This part closes the front of a servo motor, carries its front bearing and bolts it to the machine. Stations run rearward from the mounting face.

- Machine: 85 mm square face, pilot 80 mm by 2.5 mm forward, four 7 mm holes on a 100 mm circle.
- Bearing: 40 mm outside, stations 5.5 to 17.5. It must slide, with a spring in the 2 mm ahead of it. The shaft there is 17 mm.
- Stator: starts at 23, with an 80 mm bore 2.5 mm deep and a 5 mm key at the top, inward to radius 38.4. Four M4 countersunk screws enter from the front at (±37.5, ±22.5).
- End turns: forward to station 17.5, out to radius 37.4.
- A 36.5 mm pulley flange turns 2.5 mm ahead of the face.

The bearing carries 447 N; peak torque is 8 Nm. Splashed outside; shaft exit IP41. We need 6,000 a year.

The part joins a flange, a bearing hub and a hollow for the end turns. At 6,000 a year that suits die-cast A380, turned on both sides and drilled.

The flange is 12 mm thick. The screw heads must stay off the machine's face, so they sit in pockets 9 mm deep, open to the sides. A dish in the pilot leaves 3 mm behind the pulley flange.

The hub is bored to 40.02 mm, so the bearing's ring can slide. Eight 2 mm ribs tie the hub to the rim and help the web to carry the 447 N outward. A 77.4 mm cup clears the end turns, and bays core out the heavy corners.

A 79.96 mm spigot, 2.2 mm long, centres the stator. It stands in four arcs between the bays, and a 5.2 mm notch takes the key. The 17.6 mm shaft hole leaves a gap of 0.3 mm, too small for a 1 mm wire.

The model, in build123d:

```python
"""Front shield."""

from math import atan2, copysign, cos, degrees, hypot, radians, sin, tan
from build123d import *

FRAME = 85
HALF = FRAME / 2
STEP_LIP, STEP_ROOT = 27, 28.7
LOBE_R, STEP_R = 5, 7
LOBE_OUT, LOBE_SIDE = 37.5, 22.5
SCREW_LOBES = [(i * LOBE_OUT, j * LOBE_SIDE) for i in (1, -1) for j in (1, -1)]
M4_CLEAR = 4.5
FRONT_L = 23
STOCK = 0.5
DRAFT, CORE_DRAFT = 1.0, 3.0
BREAK, ROOT_R = 0.3, 0.6
FLANGE_T, FLANGE_R = 12, 7
PILOT_D, PILOT_H = 80, 2.5
MOUNT_PCD, MOUNT_D, MOUNT_SINK = 100, 7, 7.8
POCKET_R, POCKET_DEPTH, POCKET_DRAFT, SINK_D = 5, 9, 2.5, 9
RELIEF_SPAN, RELIEF_IN = 38, 1.2
FACE_STEP_D, FACE_STEP = 66.5, 0.5
DISH_D, DISH_FLOOR_D, DISH_EYE_D, DISH_EYE = 52, 46, 38.5, 0.5
EXIT_D, EXIT_RECESS_D, EXIT_RECESS = 17.6, 23, 1.2
REGISTER_D, SPIGOT_L, SPIGOT_PLAY = 80, 2.2, 0.04
CUP_D, WEB_AT = 77.4, 2.5
FRONT_HUB_D, FRONT_HUB_END, SEAT_FLOOR = 46, 16.5, 3.5
RIB_ANGLES, RIB_T, RIB_TOP = (0, 30, 90, 150, 180, 210, 270, 330), 2, 11
BAY_CORNERS = [(26, 20.5), (32, 24.9, 1.5), (26.9, 29.9, 7), (25.2, 40.2, 2.5), (15, 40.2, 2), (12, 30)]
BAY_FLOOR, SPIGOT_ARCS = 3.5, {0: 72, 90: 36, 180: 72, 270: 36}
CLOCK_W = 5
CLOCK_PLAY = 0.2
FRONT_BEARING = (17, 40, 12, 24.4)
FLOAT_PLAY = 0.02  # the front seat is G6, so that its ring slides
LEAD_IN = 0.5


def polar(r, angle):
    return r * cos(radians(angle)), r * sin(radians(angle))


def slope(length, angle):
    return length * tan(radians(angle))


BAYS = [[(i * x, j * y, *r) for x, y, *r in BAY_CORNERS] for i in (1, -1) for j in (1, -1)]
MOUNT_HOLES = [polar(MOUNT_PCD / 2, 45 + 90 * k) for k in range(4)]


def turned(corners, angle):
    c, s = polar(1, angle)
    return [(x * c - y * s, x * s + y * c, *rest) for x, y, *rest in corners]


def outline(corners, plane=Plane.XY):
    """A polygon on that plane, with its corners rounded where they give a radius."""
    with BuildSketch(plane) as sketch:
        Polygon(*[c[:2] for c in corners], align=None)
        for x, y, *radius in corners:
            if radius and radius[0]:
                fillet(sketch.vertices().sort_by_distance((x, y, 0))[0], radius[0])
    return sketch.sketch


def lathe(profile, mode=Mode.ADD):
    """Revolves an (r, z) profile about z, in the part that is being built."""
    return revolve(outline(profile, Plane.XZ), Axis.Z, mode=mode)


def body_corners(inset=0.0):
    """The body's section, moved in all round by inset."""
    lean = (STEP_ROOT - STEP_LIP) / (HALF - STEP_ROOT)
    drop = inset * hypot(1, lean)
    edge, lip, root = HALF - inset, STEP_LIP - drop + inset * lean, STEP_ROOT - drop / (1 + lean)
    step = [(edge, lip, LOBE_R - inset), (root, root, STEP_R + inset), (lip, edge, LOBE_R - inset)]
    return [corner for k in range(4) for corner in turned(step, 90 * k)]


def drawn(section, at, length, angle, mode=Mode.ADD, end_radius=0):
    """Extrudes a section from z = at, up or down, with draft on its sides, in the part that is being built."""
    root = Plane((0, 0, at), z_dir=(0, 0, length), x_dir=(1, 0, 0))
    with BuildPart() as prism:
        extrude(section.moved(Pos(0, 0, at)), abs(length), dir=root.z_dir)
        draft(prism.faces().filter_by(Plane.XY, reverse=True), root, angle)
        if end_radius:
            fillet(prism.faces().sort_by(Axis(root.origin, root.z_dir))[-1].edges(), end_radius)
    add(prism.part, mode=mode)


def rounded_box(x0, y0, x1, y1, radius=0):
    return outline([(x0, y0, radius), (x1, y0, radius), (x1, y1, radius), (x0, y1, radius)])


def cone(d, at, length, angle, tip_radius=0):
    """A drafted boss or core pin that is d across at z = at, and narrows over length, up or down."""
    end = d / 2 - slope(abs(length), angle)
    return [(0, at), (d / 2, at), (end, at + length, tip_radius), (0, at + length)]


def boss(d, at, length, angle=CORE_DRAFT):
    """A drafted boss with a fillet at its root, on the face z = at."""
    foot, sunk = d / 2 + ROOT_R + 0.1, at - copysign(STOCK, length)
    return [(0, sunk), (foot, sunk), (foot, at), (d / 2, at, ROOT_R), (d / 2 - slope(abs(length), angle), at + length), (0, at + length)]


def pattern(profile, places, mode=Mode.SUBTRACT):
    """Sets a revolved feature at each place, in the part that is being built."""
    feature = revolve(outline(profile, Plane.XZ), Axis.Z, mode=Mode.PRIVATE)
    with Locations(*places):
        add(feature, mode=mode)


SPIGOT_R, SPIGOT_CAST_D = (REGISTER_D - SPIGOT_PLAY) / 2, REGISTER_D + 2 * STOCK + 0.2
FRONT_SEAT_R = (FRONT_BEARING[1] + FLOAT_PLAY) / 2
REACH = MOUNT_PCD / 2 + 12  # a radius beyond every corner


def clock_notch(top, floor):
    """The notch in a spigot for the key of the register laminations."""
    half = (CLOCK_W + CLOCK_PLAY) / 2 + slope(abs(top - floor), 2)
    drawn(rounded_box(-half, CUP_D / 2 - 2, half, REGISTER_D / 2 + 1), top, floor - top, 2, Mode.SUBTRACT)


def front_shield_casting():
    end, face = FRONT_L + SPIGOT_L + STOCK, -PILOT_H + FACE_STEP
    with BuildPart() as shield:
        # Flange and body draw away from the parting, at the flange's back
        drawn(rounded_box(-HALF, -HALF, HALF, HALF, FLANGE_R), FLANGE_T, -FLANGE_T - STOCK, DRAFT)
        drawn(outline(body_corners()), FLANGE_T, FRONT_L + STOCK - FLANGE_T, DRAFT)
        # The spigot stands in four arcs, between the bays
        spigot = outline([(r or CUP_D / 2 - 1, *rest) for r, *rest in boss(SPIGOT_CAST_D, FRONT_L + STOCK, SPIGOT_L)], Plane.XZ)
        for middle, span in SPIGOT_ARCS.items():
            revolve(spigot.rotate(Axis.Z, middle - span / 2), Axis.Z, span)
        clock_notch(end, FRONT_L - BREAK)
        lathe(boss(PILOT_D + 2 * STOCK + 0.2, -STOCK, STOCK - PILOT_H))
        # Stepped face and dish of the pilot
        lathe([(0, -PILOT_H), (FACE_STEP_D / 2 + FACE_STEP, -PILOT_H), (FACE_STEP_D / 2, face, ROOT_R), (DISH_D / 2, face, 1),
               (DISH_FLOOR_D / 2 + 1, 0, 1), (DISH_EYE_D / 2 + DISH_EYE, 0), (DISH_EYE_D / 2, DISH_EYE, ROOT_R),
               (EXIT_RECESS_D / 2 + 0.7, DISH_EYE), (EXIT_RECESS_D / 2, EXIT_RECESS, ROOT_R), (0, EXIT_RECESS)], Mode.SUBTRACT)
        # The pilot's rim falls away beside each screw pocket
        relief = outline([(PILOT_D / 2 - RELIEF_IN, -PILOT_H), (PILOT_D / 2 + 2, -PILOT_H), (PILOT_D / 2 + 2, -STOCK),
                          (PILOT_D / 2 - 0.2, -STOCK, ROOT_R)], Plane.XZ)
        for x, y in SCREW_LOBES:
            revolve(relief.rotate(Axis.Z, degrees(atan2(y, x)) - RELIEF_SPAN / 2), Axis.Z, RELIEF_SPAN, mode=Mode.SUBTRACT)
        # Cup for the end turns, round a ribbed bearing hub
        with BuildPart(mode=Mode.SUBTRACT):
            lathe([(CUP_D / 2, end), (CUP_D / 2 - slope(end - WEB_AT, 2), WEB_AT, 1.5),
                   (FRONT_HUB_D / 2 + slope(FRONT_HUB_END - WEB_AT, CORE_DRAFT), WEB_AT, 1.5), (FRONT_HUB_D / 2, FRONT_HUB_END, 0.8),
                   (FRONT_SEAT_R - 0.25, FRONT_HUB_END), (FRONT_SEAT_R - 0.25 - slope(FRONT_HUB_END - SEAT_FLOOR, 2.7), SEAT_FLOOR + STOCK, 0.8),
                   (0, SEAT_FLOOR + STOCK), (0, end)])
            half = [(RIB_T / 2, RIB_TOP, 0.6), (RIB_T / 2 + 0.5, WEB_AT, 1), (RIB_T / 2 + 2, WEB_AT - 0.01), (RIB_T / 2 + 2, WEB_AT - 1)]
            rib = outline(half + [(-x, *rest) for x, *rest in half[::-1]], Plane.YZ.offset(FRONT_HUB_D / 2 - 1))
            rib = extrude(rib, (CUP_D - FRONT_HUB_D) / 2 + 1, dir=(1, 0, 0), mode=Mode.PRIVATE)
            with Locations(*[Rot(0, 0, angle) for angle in RIB_ANGLES]):
                add(rib, mode=Mode.SUBTRACT)
        # Bays core out the flange's corners
        for bay in BAYS:
            drawn(outline(bay), FRONT_L + STOCK, BAY_FLOOR - FRONT_L - STOCK, 2, Mode.SUBTRACT, ROOT_R)
        lathe(cone(EXIT_D - 2 * STOCK, SEAT_FLOOR + STOCK, -SEAT_FLOOR - STOCK, CORE_DRAFT), Mode.SUBTRACT)
        # Pockets with countersinks for the tie screws, open to the sides
        for x, y in SCREW_LOBES:
            with BuildSketch(mode=Mode.PRIVATE) as pocket:
                with Locations((x + (POCKET_R if x > 0 else -POCKET_R), y)):
                    SlotCenterToCenter(2 * POCKET_R, 2 * (POCKET_R + slope(PILOT_H, POCKET_DRAFT)))
            drawn(pocket.sketch, -PILOT_H, PILOT_H + POCKET_DEPTH, POCKET_DRAFT, Mode.SUBTRACT)
        pattern([(0, POCKET_DEPTH), (SINK_D / 2, POCKET_DEPTH), (SINK_D / 2 - FLANGE_T + POCKET_DEPTH, FLANGE_T), (0, FLANGE_T)], SCREW_LOBES)
        pattern(cone(M4_CLEAR - 0.4, FRONT_L + STOCK, FLANGE_T - FRONT_L - STOCK, CORE_DRAFT), SCREW_LOBES)
        pattern(cone(MOUNT_D - 0.5, -STOCK, FLANGE_T + STOCK, 2), MOUNT_HOLES)
    return shield.part


end = FRONT_L + SPIGOT_L
with BuildPart() as shield:
    add(front_shield_casting())
    # Flange face and pilot
    lathe([(PILOT_D / 2 - BREAK, -PILOT_H), (PILOT_D / 2, BREAK - PILOT_H), (PILOT_D / 2, 0), (REACH, 0), (REACH, -PILOT_H)], Mode.SUBTRACT)
    # Joint face, spigot, bearing seat and shaft exit
    lathe([(0, -1), (EXIT_D / 2, -1), (EXIT_D / 2, SEAT_FLOOR), (FRONT_SEAT_R, SEAT_FLOOR), (FRONT_SEAT_R, FRONT_HUB_END - LEAD_IN),
           (FRONT_SEAT_R + LEAD_IN, FRONT_HUB_END), (FRONT_SEAT_R + LEAD_IN, end), (SPIGOT_R - BREAK, end), (SPIGOT_R, end - BREAK),
           (SPIGOT_R, FRONT_L), (REACH, FRONT_L), (REACH, end + 1), (0, end + 1)], Mode.SUBTRACT)
    pattern([(0, 0), (MOUNT_SINK / 2, 0), (MOUNT_D / 2, (MOUNT_SINK - MOUNT_D) / 2), (MOUNT_D / 2, FLANGE_T), (0, FLANGE_T)], MOUNT_HOLES)
    pattern(cone(M4_CLEAR, POCKET_DEPTH, FRONT_L - POCKET_DEPTH, 0), SCREW_LOBES)

result = shield.part
```
